Three joints of an underwater arm use this short shaft, 60 a year, to pass 5 N m on average and 9 N m at peaks from a reducer in oil to a link in sea water. In its face the link has a 22.04 mm recess, 1 mm deep with a flat 10.45 mm from the axis, four M3 screws on a 15 mm circle and two 2 mm dowels on 17 mm; from that face into the drive, a shaft seal for 22 mm runs from 1.3 to 4.3 mm, and a crossed-roller bearing of 20 mm bore from 4.3 to 9.3. There the reducer's cup is fixed by four M2.5 screws on a 10.4 mm circle and four 2 mm pins on 16 mm, and a 5 mm cable tube with an O-ring at the link passes through the middle.

The seal's lip needs a smooth land that corrodes little in sea water, so the shaft is turned from 316. Bearing seat and seal land are cut in one chucking and run true to each other.

It is only 10.3 mm long. The 22 mm land continues as the nose that centres the link, and a 0.6 mm flat clocks it. The 1 mm step down to 20 mm diameter is the bearing's shoulder. The shaft goes through the seal with its bearing end first, and a sharp edge on the land at this step could cut the seal's lip. So this edge has a polished radius of 0.3 mm, which leaves 0.7 mm of the shoulder. A recess at the nose takes the O-ring round the cable tube.

Dowels carry the torque and the screws clamp. At 9 N m each link dowel takes 9 / (2 × 0.0085) = 530 N, or 66 MPa over its 4 mm seat.

M3 holes from one face and M2.5 holes from the other overlap in depth, so they are turned 45° to each other and keep 2.5 mm between them. The cup's pin holes are only 2.3 mm deep and end before the M3 holes. Flat, threads and reamed holes are milled after turning.

The model, in build123d:

```python
"""Output shaft 22. Its nose has a flat that clocks the next link. z = 0 is the link's face; the link lies above it, the drive below."""

import math
from collections import namedtuple
from build123d import *

Drive = namedtuple("Drive", "ring case screw screws screw_circle race_in race_out stator air_gap lead flange_screw flange_circle dowel dowels dowel_circle "
                            "cup cup_screw cup_circle cup_pin pin_circle more_gear more_motor")
DRIVES = {11: Drive(ring=40, case=46, screw=2, screws=4, screw_circle=35.6, race_in=20, race_out=31, stator=30, air_gap=17, lead=11.5, flange_screw=3, flange_circle=15,
                    dowel=2, dowels=2, dowel_circle=17, cup=28.4, cup_screw=2.5, cup_circle=10.4, cup_pin=(2, 4), pin_circle=16, more_gear=0, more_motor=0),
          14: Drive(ring=50, case=56, screw=2.5, screws=4, screw_circle=45.4, race_in=30, race_out=41, stator=38, air_gap=24, lead=15.5, flange_screw=4, flange_circle=22,
                    dowel=3, dowels=2, dowel_circle=25, cup=35.6, cup_screw=3, cup_circle=14, cup_pin=(3, 6), pin_circle=24, more_gear=0, more_motor=0),
          17: Drive(ring=60, case=66, screw=2.5, screws=8, screw_circle=55.5, race_in=40, race_out=51, stator=48, air_gap=30, lead=17, flange_screw=4, flange_circle=22,
                    dowel=3, dowels=4, dowel_circle=26, cup=43, cup_screw=3, cup_circle=32, cup_pin=(3, 6), pin_circle=34, more_gear=1.5, more_motor=4)}
NOSE_D = 32
FLANGE_DOWEL = (6, 4)
PILOT = 1
COVER_FACE = -0.5
RACE_Z = -4.3
GEAR_Z = -9.3
CUP_Z = -11
CABLE_TUBE = (5, 3.8)
PILOT_FLAT = 0.6
PITCH = {2: 0.4, 2.5: 0.45, 3: 0.5, 4: 0.7, 5: 0.8, 6: 1, 8: 1.25, 10: 1.5}
LEAD_IN = 0.3
LAND_ROUND = 0.3  # polished radius on the seal land's edge at the bearing's shoulder


def span(x, y=(-300, 300), z=(-300, 300)):
    """A block between the given limits."""
    return Solid.make_box(x[1] - x[0], y[1] - y[0], z[1] - z[0], Plane((x[0], y[0], z[0])))


def corners(profile):
    """A half section as (diameter, height) points; a third number chamfers that corner."""
    out = []
    for k, (d, z, *size) in enumerate(profile):
        for other in (profile[k - 1], profile[(k + 1) % len(profile)]) if size else ():
            step = Vector((other[0] - d) / 2, other[1] - z).normalized() * size[0]
            out.append((round(d + 2 * step.X, 4), round(z + step.Y, 4)))
        if not size:
            out.append((d, z))
    return out


def spun(profile, on=Plane.XY):
    """The body that a half section sweeps about the normal of a plane."""
    half = Face(Wire.make_polygon([on.from_local_coords((d / 2, 0, z)) for d, z in corners(profile)]))
    return Solid.revolve(half, 360, Axis(on.origin, on.z_dir))


def turn(profile, on=Plane.XY, mode=Mode.ADD):
    """Revolves a half section into the part that is being built."""
    add(spun(profile, on), mode=mode)


def circle_of(count, diameter, first=0.0):
    turns = [math.radians(first + 360 * k / count) for k in range(count)]
    return [(diameter / 2 * math.cos(t), diameter / 2 * math.sin(t)) for t in turns]


Drilling = namedtuple("Drilling", "at along d depth thread pitch thread_depth sink reamed flat")


def hole(on, x, y, z, d, depth, sink=0.0, reamed=False, flat=False):
    return Drilling(on.from_local_coords((x, y, z)), -on.z_dir, d, depth, 0, 0, 0, sink, reamed, flat)


def tapped(on, x, y, z, size, thread_depth, depth=None, pitch=None, flat=False):
    pitch = pitch or PITCH[size]
    return Drilling(on.from_local_coords((x, y, z)), -on.z_dir, round(size - pitch, 2), depth or thread_depth + 1.6 * pitch, size, pitch, thread_depth, 0, False, flat)


def drill(holes, lofted=False):
    """Takes holes out of the part that is being built; in a lofted face they are spline bodies too."""
    for h in holes:
        profile = [(0, 0), (0, -h.depth), (h.d, -h.depth)]
        mouth = h.thread or h.d
        if h.thread:
            profile += [(h.d, -h.thread_depth), (h.thread, -h.thread_depth)]
        if h.sink:
            profile += [(mouth, (mouth - h.sink) / 2), (h.sink, 0), (h.sink, 1), (0, 1)]
            profile.remove((0, 0))
        else:
            profile += [(mouth, 0)]
        bore = spun(profile, Plane(h.at, z_dir=-h.along))
        add(bore.transform_geometry(Matrix()) if lofted else bore, mode=Mode.SUBTRACT)


def downward(x=0.0, y=0.0, z=0.0):
    return Plane((x, y, z), x_dir=(1, 0, 0), z_dir=(0, 0, -1))


def shaft_d(size):
    return DRIVES[size].race_in + 2


def nose_d(size):
    return min(shaft_d(size), NOSE_D)


def flange_places(size):
    return circle_of(4, DRIVES[size].flange_circle, 45)


def dowel_places(size):
    """Dowels carry the output shaft's torque into the link; the screws only clamp."""
    d = DRIVES[size]
    return circle_of(d.dowels, d.dowel_circle, 90 if d.dowels == 2 else 22.5)


def cup_places(size):
    return circle_of(4, DRIVES[size].cup_circle)


def cup_pin_places(size):
    """Four pins carry the flexspline's torque into the output shaft."""
    return circle_of(4, DRIVES[size].pin_circle, 22.5)


def output_profile(size):
    d, recess = DRIVES[size], PILOT - 1.15
    shoulder = [(nose_d(size), COVER_FACE + 0.2), (shaft_d(size), COVER_FACE + 0.2, LEAD_IN)] if shaft_d(size) > nose_d(size) else []
    return [(8.8, PILOT), (nose_d(size), PILOT, LEAD_IN), *shoulder, (shaft_d(size), RACE_Z), (d.race_in, RACE_Z), (d.race_in, GEAR_Z, LEAD_IN), (CABLE_TUBE[0] + 0.05, GEAR_Z),
            (CABLE_TUBE[0] + 0.05, recess), (8.8, recess)]


def dowel_seats(size):
    return [hole(Plane.XY, x, y, PILOT, DRIVES[size].dowel, FLANGE_DOWEL[1], reamed=True) for x, y in dowel_places(size)]


def output_holes(size):
    d = DRIVES[size]
    return ([tapped(Plane.XY, x, y, PILOT, d.flange_screw, 2 * d.flange_screw - 0.2) for x, y in flange_places(size)] + dowel_seats(size)
            + [tapped(downward(z=GEAR_Z), x, y, 0, d.cup_screw, 5.2) for x, y in cup_places(size)]
            + [hole(downward(z=GEAR_Z), x, -y, 0, d.cup_pin[0], d.cup_pin[1] + CUP_Z - GEAR_Z, reamed=True) for x, y in cup_pin_places(size)])


size = 11

with BuildPart() as shaft:
    turn(output_profile(size))
    fillet(shaft.edges().sort_by_distance((0, shaft_d(size) / 2, RACE_Z))[0], LAND_ROUND)  # this edge goes through the seal's lip
    add(span((-30, PILOT_FLAT - nose_d(size) / 2), z=(0, 2)), mode=Mode.SUBTRACT)
    drill(output_holes(size))

result = shaft.part
```
